Insulating body of a 14-terminal relay socket, 500,000 a year. Millimetres from centre line; lower end; back.

- Relay seat: 29.5 from the back. Blades 2.6 x 0.5: ±2.2, ±6.6; 47.3, 43.2, 36.9. Coil: ±6.6; 30.55.
- Clamp pads: ±3.6, ±10.8; 58.7; 30.5. Then 10.8, -3.6; 66.6; 20, and 74.5; 9.5. Then ±3.6, -10.8; 5.5; 9.5. Then 10.8; 18.4; 13.5. Then 0, -10.8; 14.2; 20.
- Washers 6 square, heads 5.6. A loose screw's head rim, 6.0 above its pad, must stay captive. Torque 1 N m.
- Conductor strips: 2.2 x 0.8, in two layers with their faces at 9.5 and 20. Square nuts M3 behind the pads: 5.5 x 1.8.
- Spacers between the layers: upper 50.4 to 61.6, its 0.9 thick fence running on to 3.6; 76.2. Lower 9.9 to 29.1. Their 2.2 wide tongues run on behind the blade contacts at 47.3 and 30.55, to 46.9 and 30.95.
- Cover: 27.8 wide; six side barbs, 4 long, at 10.5, 49.6, 69.5.
- Rail: 15.7 to 51.2; 3.6 deep.
- Module pins: ±4; 19.4. Clip pegs: 2 thick; 29; 27.
- Panel screws M3: -10.8; 71 and 10.8; 9. Or in the side notches: ±13; 40, heads seated at 20.
- Latch: 6.8 x 3.3, leaves below; its spring pushes 13 N at 2.3.

Everything loads from behind. 250 V, 4 mm creepage, V-0.

Live metal on every side and V-0 point to flame-retardant PA6-GF30, and the volume to injection moulding. The pockets for the conductors open to the back, for loading and for the core, with 0.5° draft. Slides at the ends form the wire mouths; slides at the sides form windows and pegs.

The faces lie 9.5 above the pads, at 19, 23, 29.5 and 40, so each wire leaves over the step below or over the socket's end. Pockets 6.25 square at the pad stop the washers turning. They end 6.5 above the pad in a 5.3 well, narrower than the 5.6 head, so a loose screw stays in.

Blade slots are 2.9 x 0.8 with 0.25 lead-ins. The side walls are 1 thick, so that they give when the barbs pass. The 4.4 long windows narrow inward from 2.3 to about 1.5, which keeps live metal further from the outside. A 1.4 wide tooth at the lower end carries the latch spring, and its ramp takes the spring over as the cover goes on.

The part in FreeCAD (millimetres):

```python
"""Housing."""

import math

import FreeCAD as App
import Part
from FreeCAD import Vector

WIDTH, LENGTH, WALL, DRAFT, PLAY = 30, 80, 1, 0.5, 0.2
SIDE, INSIDE, SLOPE = WIDTH / 2, WIDTH / 2 - WALL, math.tan(math.radians(DRAFT))
FLANGE, LOW, SHOULDER, FACE, HIGH, SKIN = 8.5, 19, 23, 29.5, 40, 1.2
BLOCK, STEP, CORNER, BARRIER_R, EDGE = 11.3, 7.9, 1, 1.2, 0.2
HIGH_Y, LEDGE_Y, COIL_Y, BLOCK_Y = 53.2, 66.8, 21.7, 21.1
TIERS = [  # left, right, inner end, outer end, face
    (-STEP, SIDE, HIGH_Y, LENGTH, LOW), (-STEP, SIDE, HIGH_Y, 72.4, FACE), (-SIDE, SIDE, HIGH_Y, 64.6, HIGH),
    (-SIDE, -BLOCK, HIGH_Y, LEDGE_Y, HIGH), (-SIDE, SIDE, LEDGE_Y, 12.9, SHOULDER),
    (-SIDE, STEP, COIL_Y, 8.4, FACE), (-SIDE, STEP, COIL_Y, 0, LOW)]
COLUMNS = [4.4 * k for k in (1.5, 0.5, -0.5, -1.5)]
NC_ROW = 47.3
NO_ROW = NC_ROW - 4.1
COMMON_ROW = NO_ROW - 6.3
COIL_ROW = COMMON_ROW - 6.35
BLADES = dict(enumerate([(x, y) for y in (NC_ROW, NO_ROW, COMMON_ROW) for x in COLUMNS] + [(x, COIL_ROW) for x in COLUMNS[::3]], 1))
SLOT_W, SLOT_H, SLOT_LEAD = 2.9, 0.8, 0.25
GROOVE = [(38.1, FACE), (39.7, FACE - 1.5), (41, FACE - 1.5), (41.2, FACE)]
BORE_D, BORE_Y, KEY_W, KEY_L, KEY_Y = 4.7, 31.1, 2.3, 8.5, 23.1
MODULE_X, MODULE_Y, MODULE_D = 4, 19.4, 4
KEY_DEPTH, MODULE_DEPTH = 10.5, 3
PANEL_SLOTS, PANEL_L, PANEL_W = [(-10.8, 71), (10.8, 9)], 6.5, 3.5
NOTCH_X, NOTCH_Y, NOTCH_W, NOTCH_BOSS_W, NOTCH_SEAT_W, NOTCH_SEAT = 13, 40, 3.5, 5.7, 6, 20
PEG_D, PEG_Y, PEG_Z, PEG_END = 2, 29, 27, 13.3
CLIP_HOLES, CLIP_D, CLIP_POCKET, CLIP_W, CLIP_FLOOR = [(33.2, 24.2), (33.2, 27)], 1.3, (47.4, 26.1), 3.2, 9.6
WINDOWS, WINDOW_L, WINDOW_H = [(10.5, 2.1), (49.6, 5.5), (69.5, 2.1)], 4.4, 2.3
WINDOW_INNER_H = 1.4  # the roof falls inward and keeps live metal 4 from the outside
X1, X2, X3, X4 = [7.2 * k for k in (1.5, 0.5, -0.5, -1.5)]
Y_NC, Y_MID, Y_TOP = [58.7 + 7.9 * k for k in range(3)]
Y_COMMON, Y_COIL, Y_SET_BACK = LENGTH - Y_TOP, 14.2, 18.4
TERMINALS = {
    1: (X1, Y_NC, HIGH, 55), 2: (X2, Y_NC, HIGH, 20), 3: (X3, Y_NC, HIGH, 0), 4: (X4, Y_NC, HIGH, -40),
    5: (X1, Y_MID, FACE, 25), 6: (X1, Y_TOP, LOW, -25), 7: (X3, Y_TOP, LOW, -60), 8: (X3, Y_MID, FACE, -40),
    9: (X1, Y_SET_BACK, SHOULDER, 45), 10: (X2, Y_COMMON, LOW, 45), 11: (X3, Y_COMMON, LOW, 30), 12: (X4, Y_COMMON, LOW, 45),
    13: (0, Y_COIL, FACE, -40), 14: (X4, Y_COIL, FACE, 90)}
WELL_D, MOUTH_W, MOUTH_H, MOUTH_AT, BARRIER_AT, PAD_SINK = 5.3, 6.1, 3, 4.1, 5.5, 9.5
LEAD_L, LEAD_H = 0.5, 1.8
WIRE_WAY = 1.7  # on each side of the screw: a 1 mm2 ferrule (DIN 46228) before crimping
THREAD = 3
PITCH = 0.5
SCREW_L = 5.5
HEAD_RIM = 1.3
PAD = 5.6
PAD_W = 6
WASHER_T = 0.8
STRIP_T, STRIP_W, STRIP_R = 0.8, 2.2, 0.65
RUN_OUT = SCREW_L - WASHER_T - STRIP_T  # the lift at which the screw leaves its nut and turns free, its tip still in the pad
RIM = RUN_OUT + WASHER_T + HEAD_RIM + PITCH  # above the pad: the well's rim keeps the free screw captive
SEAT, REAR, DROP_AT, RISE_AT, SEAT_END = FACE - PAD_SINK, LOW - PAD_SINK, 3.8, 1.2, 1
NC, NO, COMMON, COIL = (1, 2, 3, 4), (5, 6, 7, 8), (9, 10, 11, 12), (13, 14)
CONTACT_Y, FLUSH_X, FLUSH_Y = 19.9, (PAD_W - STRIP_W) / 2, (PAD - STRIP_W) / 2
MODULES = {13: (MODULE_X, CONTACT_Y), 14: (-MODULE_X, CONTACT_Y)}
APART = 4.4  # strips with no unbroken wall between them: 4 of creepage, and their play
INNER, OUTER = [(APART + STRIP_W) * k for k in (0.5, 1.5)]
UPPER_JOINT, LOWER_JOINT = 50.2, 29.3  # where housing and spacers meet
TWIN, FAN_FROM, STAGGER, FAN_TO, INNER_TO, OUTER_TO = 1.8, 58.3, 0.7, 54.1, 52, 48.4
NC_TURN, COMMON_TURN, COIL_TURN = 53, 25, 23.5
LANES = {  # corners in plan, from the pad
    **{n: [(x, Y_NC), (x, NC_TURN)] for n, x in zip(NC, (X2 + 2 * INNER, X2, X3, X3 - 2 * INNER))},
    5: [(X1 + FLUSH_X, Y_MID), (X1 + FLUSH_X, 57), (OUTER, 52.4), (OUTER, OUTER_TO)],
    **{n: [(x, Y_TOP - FLUSH_Y), (X2 + s * TWIN, Y_TOP - FLUSH_Y), (X2 + s * TWIN, FAN_FROM - s * STAGGER),
           (s * INNER, FAN_TO), (s * INNER, INNER_TO), (BLADES[n][0], UPPER_JOINT)] for n, x, s in ((6, X1, 1), (7, X3, -1))},
    8: [(X3 - FLUSH_X, Y_MID), (X3 - FLUSH_X, 61.1), (-OUTER, 56.8), (-OUTER, OUTER_TO)],
    **{n: [TERMINALS[n][:2], (TERMINALS[n][0], LOWER_JOINT + 2 * PLAY)] for n in (9, 12)},
    **{n: [(x, Y_COMMON), (x, COMMON_TURN + WALL), (BLADES[n][0], LOWER_JOINT)] for n, x in ((10, X2), (11, X3))},
    13: [(0, Y_COIL + FLUSH_Y), (MODULE_X, Y_COIL + FLUSH_Y), (MODULE_X, COIL_TURN)],
    14: [(X4, Y_COIL), (X4, CONTACT_Y), MODULES[14], (-MODULE_X, COIL_TURN)]}
IN_COLUMN = {NC_ROW: 50.6, NO_ROW: 46.2, COMMON_ROW: 33.9, COIL_ROW: 27}  # where a lane has reached its blade's column
LEAF_W = 2.8
FOOT_AT = 0.6
HOLLOW, CHAMBER_TOP, UPPER_CEILING, LOWER_CEILING, NC_CEILING = FLANGE - SKIN, 27, 17.2, 16, 25
POCKET, CHAMBER_W, CHAMBER_L, CHANNEL_W, RISER_L = PAD_W + 0.25, 3.7, 4.4, 2.8, 1.4
END, PARTITION = Y_COMMON - POCKET / 2 - REAR * SLOPE, COLUMNS[0] - COLUMNS[1] - CHAMBER_W
WAIST_FROM, WAIST_TO, LEDGE_FROM = 23.1, 54.6, 63
OUTER_BAY, INNER_BAY = [(x - CHAMBER_W / 2, x + CHAMBER_W / 2) for x in COLUMNS[:2]]
UPPER_ROOM = [(-INSIDE, INSIDE, UPPER_JOINT, Y_NC + POCKET / 2)]
LOWER_ROOM = [(-INSIDE, 6.6, 9.7, WAIST_FROM + WALL), (-INSIDE, INSIDE, WAIST_FROM, LOWER_JOINT)]
SPINE = (COMMON_TURN, 52.6)  # the middle partition runs on into both rooms, until the inner strips are apart
CORINGS = [  # these keep the walls thin
    *[(a, b, c, d, top - SKIN) for a, b in ((0.5, 3.2), (4, 6.7)) for c, d, top in ((LEDGE_FROM, 70.5, FACE), (71.3, 76.6, LOW))],
    (-INSIDE, -7.8, LEDGE_FROM, 65.8, FACE - SKIN), (-INSIDE, -7, 18.4, 20.4, FACE - SKIN),
    (-6.6, -4.2, 10.2, 17.2, FACE - SKIN), (4.2, 6.6, 10.2, 16.6, FACE - SKIN)]
PAIRED_CORINGS = [  # and their mirror images
    *[(*bay, 50.9, WAIST_TO, FACE - SKIN) for bay in (INNER_BAY, (5.8, 10.4))], (2.3, 10.4, WAIST_FROM, 27, FACE - SKIN),
    *[(9.3, INSIDE, *ends, SHOULDER - SKIN) for ends in ((WAIST_FROM, 36.2), (43.8, WAIST_TO))],
    *[(COLUMNS[0], INSIDE, *ends, REAR) for ends in ((WAIST_FROM, 32), (48, WAIST_TO))],
    *[(*bay, *cell) for bay in (INNER_BAY, OUTER_BAY)
      for cell in ((28, 34.1, UPPER_CEILING), (COMMON_ROW, NO_ROW, LOWER_CEILING), (NC_ROW, NC_TURN, UPPER_CEILING))]]
NUT_WALLS = [(-7.7, 7.7, END, 9.7), (-7.7, 0.6, 70.4, LENGTH - END)]
FENCE_W = 0.9
FENCE_FOOT = 6.3
FENCE_TOP = REAR + 2
FENCE = [(X2, 76.2), (X2, FAN_FROM), (0, FAN_TO), (0, SPINE[1] + PLAY)]  # between strips 6 and 7
RAIL_LOWER, RAIL_RECESS, RAIL_FLOOR = 15.7, 35.5, 3.6
RAIL_UPPER, DECK = RAIL_LOWER + RAIL_RECESS, RAIL_FLOOR + SKIN
COVER_END = END + 0.15
LATCH_W = 6.8
ROOF = 3.4
TOOTH_W, TOOTH_RAMP = 1.4, 0.6


def box(left, right, lower, upper, foot, top):
    return Part.makeBox(right - left, upper - lower, top - foot, Vector(left, lower, foot))


def patch(left, right, lower, upper):
    """A rectangle's corners, counterclockwise from the lower left."""
    left, right = sorted((left, right))
    lower, upper = sorted((lower, upper))
    return [Vector(left, lower), Vector(right, lower), Vector(right, upper), Vector(left, upper)]


def square(x, y, w, h=None):
    return patch(x - w / 2, x + w / 2, y - (h or w) / 2, y + (h or w) / 2)


def left_of(a, b):
    """The unit normal to the left of the way from a to b."""
    way = b - a
    return Vector(-way.y, way.x).normalize()


def mitre(a, b, width):
    """The shift of a corner whose two edges move by width along their normals a and b."""
    return (a + b) * (width / (1 + a.dot(b)))


def band(points, width):
    """A band of even width along a line, with mitred corners."""
    points = [Vector(*p) for p in points]
    normals = [left_of(a, b) for a, b in zip(points, points[1:])]
    mitres = [mitre(a, b, width / 2) for a, b in zip(normals[:1] + normals, normals + normals[-1:])]
    return [p - m for p, m in zip(points, mitres)] + [p + m for p, m in zip(points, mitres)][::-1]


def polygon(points):
    return Part.Face(Part.makePolygon([*points, points[0]]))


def drafted(plan, top, foot=0, slope=SLOPE):
    """Extrudes a plan from foot to top, narrowing by the draft; slides form the socket's two sides, which need none."""
    normals = [left_of(a, b) for a, b in zip(plan, plan[1:] + plan[:1])]
    lower, upper = [], []
    for p, before, after in zip(plan, normals[-1:] + normals[:-1], normals):
        shift = mitre(before, after, abs(top - foot) * slope)
        if abs(p.x) == SIDE:
            shift.x = 0
        lower.append(p + Vector(0, 0, foot))
        upper.append(p + shift + Vector(0, 0, top))
    if top < foot:
        lower, upper = upper, lower
    sides = zip(lower, lower[1:] + lower[:1], upper[1:] + upper[:1], upper)
    shell = Part.Shell([polygon(ring) for ring in (lower, upper, *sides)])
    if shell.Volume < 0:  # its faces look inward
        shell.reverse()
    return Part.Solid(shell)


def drafted_oval(x, y, d, top, foot=0, length=0, way=Vector(0, 1, 0), slope=SLOPE):
    """The same for a circle, or for a slot of the given overall length."""
    end_r = d / 2 - abs(top - foot) * slope
    if not length:
        return Part.makeCone(d / 2, end_r, abs(top - foot), Vector(x, y, foot), Vector(0, 0, top - foot))
    side, reach = Vector(-way.y, way.x, 0), way * ((length - d) / 2)
    rings = []
    for r, z in ((d / 2, foot), (end_r, top)):
        a, b = Vector(x, y, z) + reach, Vector(x, y, z) - reach
        rings.append(Part.Wire([
            Part.Arc(a - side * r, a + way * r, a + side * r).toShape(),
            Part.makeLine(a + side * r, b + side * r),
            Part.Arc(b + side * r, b - way * r, b - side * r).toShape(),
            Part.makeLine(b - side * r, a - side * r)]))
    return Part.makeLoft(rings, True, True)


def prism(points, along):
    return polygon(points).extrude(along)


def fused(shapes):
    whole = shapes[0]
    for shape in shapes[1:]:
        whole = whole.fuse(shape).removeSplitter()
    return whole


def nearest(shape, point):
    """The edge whose middle is nearest to a point."""
    return min(shape.Edges, key=lambda e: e.CenterOfMass.distanceToPoint(point))


def inward(n):
    """The way in y from a terminal to the relay."""
    return -1 if n in NC + NO else 1


def pad(n):
    x, y, face, _ = TERMINALS[n]
    return x, y, face - PAD_SINK


def seat(n):
    """The middle of a receptacle's foot, which lies off its blade, up the socket in the NC and common rows, down it in the others."""
    x, y = BLADES[n]
    return x, y + (FOOT_AT if n in NC + COMMON else -FOOT_AT)


def level(n):
    return SEAT if n in NC + COIL else REAR


def lane(n):
    """A strip's way in plan, from its pad to under its receptacle."""
    x, y = BLADES[n]
    return [*LANES[n], (x, IN_COLUMN[y]), (x, seat(n)[1] + inward(n) * SEAT_END)]


def tier(left, right, inner, outer, face):
    """A terminal block, rounded along the edge where the wires come in, its side edges broken."""
    block = drafted(patch(left, right, inner, outer), face)
    rim = [e for e in block.Edges if abs(e.CenterOfMass.z - face) < 1e-4]
    outermost = max if outer > inner else min
    block = block.makeFillet(BARRIER_R, [outermost(rim, key=lambda e: e.CenterOfMass.y)])
    rim = [e for e in block.Edges if abs(e.CenterOfMass.z - face) < 1e-4]
    sides = [e for e in rim if abs(e.Vertexes[0].X - e.Vertexes[-1].X) < 1e-4]
    return block.makeChamfer(EDGE, sides)


def housing_form():
    """The housing's outside, before it is cored from the back."""
    form = drafted(patch(-SIDE, SIDE, 0, LENGTH), FLANGE)
    corners = [nearest(form, Vector(*p)) for p in ((-SIDE, LENGTH, FLANGE / 2), (SIDE, 0, FLANGE / 2))]
    form = form.makeChamfer(CORNER, corners)
    form = fused([
        form, *[tier(*block) for block in TIERS],
        drafted(patch(-SIDE, 0, HIGH_Y, LEDGE_Y), FACE),
        drafted(patch(-BLOCK, BLOCK, BLOCK_Y, HIGH_Y + WALL), FACE)])

    # relay face: cross groove, lead-ins of the slots, centre hole, key and pin holes of the module
    form = form.cut(prism([Vector(-SIDE, y, z) for y, z in GROOVE], Vector(WIDTH, 0, 0)))
    form = form.cut([
        *[drafted(square(x, y, SLOT_W + 2 * SLOT_LEAD, SLOT_H + 2 * SLOT_LEAD), FACE - SLOT_LEAD, FACE, slope=1)
          for x, y in BLADES.values()],
        drafted_oval(0, BORE_Y, BORE_D, FACE - KEY_DEPTH, FACE),
        drafted(square(0, KEY_Y, KEY_W, KEY_L), FACE - KEY_DEPTH, FACE),
        *[drafted_oval(s * MODULE_X, MODULE_Y, MODULE_D, FACE - MODULE_DEPTH, FACE) for s in (-1, 1)]])

    # each side: fixing notch, peg and holes for the clip, windows for the cover's barbs
    for s in (-1, 1):
        out = Vector(s, 0, 0)
        peg = Part.makeCylinder(PEG_D / 2, PEG_END - CLIP_FLOOR, Vector(s * CLIP_FLOOR, PEG_Y, PEG_Z), out)
        peg = peg.makeChamfer(PLAY, [nearest(peg, Vector(s * PEG_END, PEG_Y, PEG_Z))])
        form = fused([form, peg])

        cuts = [notch(s, NOTCH_SEAT_W, NOTCH_SEAT, FACE)]
        for y, z in CLIP_HOLES:
            cuts.append(Part.makeCylinder(CLIP_D / 2, SIDE, Vector(s * CLIP_FLOOR, y, z), out))
        y, z = CLIP_POCKET
        cuts.append(box(*sorted((s * CLIP_FLOOR, s * (CLIP_FLOOR + SIDE))),
                        y - CLIP_W / 2, y + CLIP_W / 2, z - CLIP_W / 2, z + CLIP_W / 2))
        for y, z in WINDOWS:
            window = [(INSIDE - PLAY, z), (SIDE, z), (SIDE, z + WINDOW_H), (INSIDE - PLAY, z + WINDOW_INNER_H)]
            cuts.append(prism([Vector(s * x, y - WINDOW_L / 2, up) for x, up in window], Vector(0, WINDOW_L, 0)))
        form = form.cut(cuts)

    # wire mouths, recessed between barriers that thin toward the wire
    flank = [(THREAD / 2 + WIRE_WAY, -LEAD_H), (THREAD / 2 + WIRE_WAY, MOUTH_H), (MOUTH_W / 2, PAD_SINK)]
    flanks = flank + [(-x, up) for x, up in flank[::-1]]
    for n in TERMINALS:
        x, y, z = pad(n)
        way = prism([Vector(x - WIDTH / 2, *p) for p in mouth(n)], Vector(WIDTH, 0, 0))
        way = way.common(prism([Vector(x + across, y - WIDTH / 2, z + up) for across, up in flanks], Vector(0, WIDTH, 0)))
        if n == 9:  # the coil tier's side is its barrier
            way = way.cut(drafted(patch(0, STEP, 0, COIL_Y), FACE))
        form = form.cut(way)

    # countersinks of the panel slots
    return form.cut([
        drafted_oval(x, y, PANEL_W + 4 * EDGE, FLANGE - 2 * EDGE, FLANGE, PANEL_L + 4 * EDGE, slope=1)
        for x, y in PANEL_SLOTS])


def notch(s, width, top, foot=0):
    return drafted_oval(s * SIDE, NOTCH_Y, width, top, foot, 2 * (SIDE - NOTCH_X) + width, Vector(1, 0, 0))


def pocket(n):
    """A screw pocket's width at the housing's back."""
    return POCKET + 2 * pad(n)[2] * SLOPE


def spacer_room(left, right, lower, upper):
    """The plan of a spacer's room, less the spine where it runs into the room."""
    plan, x = patch(left, right, lower, upper), PARTITION / 2
    if lower > SPINE[0]:
        plan[1:1] = [Vector(-x, lower), Vector(-x, SPINE[1]), Vector(x, SPINE[1]), Vector(x, lower)]
    elif upper > SPINE[0]:
        plan[3:3] = [Vector(x, upper), Vector(x, SPINE[0]), Vector(-x, SPINE[0]), Vector(-x, upper)]
    return plan


def mouth(n):
    """A wire's way from the side, on to the pad's far end; its floor falls to the next tier, or is chamfered where there is none."""
    (_, y, z), throat, clear = pad(n), -PAD / 2, 2 * MOUTH_AT
    if z >= SEAT:  # the sill is part of the housing and has no seam
        floor = [(MOUTH_AT - LEAD_L, 0), (MOUTH_AT, PAD_SINK - HIGH + FACE), (clear, PAD_SINK - HIGH + FACE)]
    else:
        floor = [(BARRIER_AT - LEAD_L, 0), (BARRIER_AT, -LEAD_H), (clear, -LEAD_H)]
    profile = [(throat, 0), *floor, (clear, PAD_SINK), (MOUTH_AT, PAD_SINK), (MOUTH_AT, MOUTH_H), (throat, MOUTH_H)]
    return [(y - inward(n) * out, z + up) for out, up in profile]


housing = housing_form()

# the hollow for the cover, and the rail recess; the notches' bosses reach into the rail's trough
housing = housing.cut(drafted(patch(-INSIDE, INSIDE, END, LENGTH - END), HOLLOW))
housing = housing.cut(box(-SIDE, SIDE, RAIL_LOWER, RAIL_UPPER, 0, RAIL_FLOOR))
flange = drafted(patch(-SIDE, SIDE, 0, LENGTH), FLANGE)
housing = fused([housing, *[notch(s, NOTCH_BOSS_W, 0, HOLLOW).common(flange) for s in (-1, 1)]])
housing = housing.cut([
    *[notch(s, NOTCH_W + 2 * NOTCH_SEAT * SLOPE, NOTCH_SEAT) for s in (-1, 1)],
    *[drafted_oval(x, y, PANEL_W + PLAY, FLANGE, HOLLOW, PANEL_L + PLAY) for x, y in PANEL_SLOTS]])

# the partitions of the end tiers run on past the nuts, those of the relay past the rear strips
housing = fused([
    housing, *[box(*wall, DECK + PLAY / 2, HOLLOW) for wall in NUT_WALLS],
    box(COLUMNS[3], COLUMNS[0], *SPINE, FENCE_FOOT, HOLLOW)])

# the latch passes through the lower wall; the ramp of its tooth takes the spring over as the cover goes on
housing = housing.cut(box(-LATCH_W / 2 - PLAY, LATCH_W / 2 + PLAY, 0, COVER_END, 0, ROOF + PLAY / 2))
tooth = [(PLAY, 0), (END - TOOTH_RAMP, 0), (END, TOOTH_RAMP), (END, RAIL_FLOOR), (PLAY, RAIL_FLOOR)]
housing = fused([housing, prism([Vector(-TOOTH_W / 2, y, z) for y, z in tooth], Vector(TOOTH_W, 0, 0))])

# rooms for the spacers, the fence's groove, corings, and chambers for the module's contacts
rooms = [drafted(spacer_room(*room), UPPER_CEILING) for room in UPPER_ROOM]
rooms += [drafted(spacer_room(*room), LOWER_CEILING) for room in LOWER_ROOM]
rooms.append(drafted(square(0, Y_NC, X1 - X4, pocket(NC[0])), NC_CEILING))
rooms.append(drafted(band([(x, y + 2 * PLAY) for x, y in FENCE[:2]], FENCE_W + 3 * PLAY), FENCE_TOP + PLAY))
for *cell, top in CORINGS + [(s * a, s * b, *rest) for a, b, *rest in PAIRED_CORINGS for s in (-1, 1)]:
    rooms.append(drafted(patch(*cell), top))
for x, y in MODULES.values():
    rooms.append(drafted(square(x, y, CHAMBER_L, LEAF_W + 3 * PLAY), FACE - MODULE_DEPTH))
housing = housing.cut(fused(rooms))

# for each circuit: screw pocket and well, channel, slots for the strip's uprights and bends, receptacle chamber
for n, (column, row) in BLADES.items():
    (x, y, z), start = pad(n), lane(n)[0]
    circuit = [
        drafted(square(x, y, pocket(n)), z + RIM),
        drafted_oval(x, y, WELL_D, z + PAD_SINK, z + RIM),
        drafted(band(lane(n), CHANNEL_W), level(n))]
    if z > level(n):
        for reach, top in ((DROP_AT + STRIP_T, z), (DROP_AT + 2 * STRIP_T, level(n) + STRIP_R)):
            upright = band([start, (start[0], y + inward(n) * reach)], CHANNEL_W)
            circuit.append(drafted(upright, top if n in NC else z))
    if level(n) == REAR:
        circuit.append(drafted(square(column, row - inward(n) * RISE_AT, CHAMBER_W, RISER_L), SEAT))
        circuit.append(drafted(band(lane(n)[-2:], CHANNEL_W), REAR + STRIP_R))
    circuit.append(drafted(square(*seat(n), CHAMBER_W, CHAMBER_L), CHAMBER_TOP))
    housing = housing.cut(fused(circuit))

# blade slots
housing = housing.cut([
    box(x - SLOT_W / 2, x + SLOT_W / 2, y - SLOT_H / 2, y + SLOT_H / 2, CHAMBER_TOP, FACE)
    for x, y in BLADES.values()])

result = housing.removeSplitter()
Part.show(result)
```
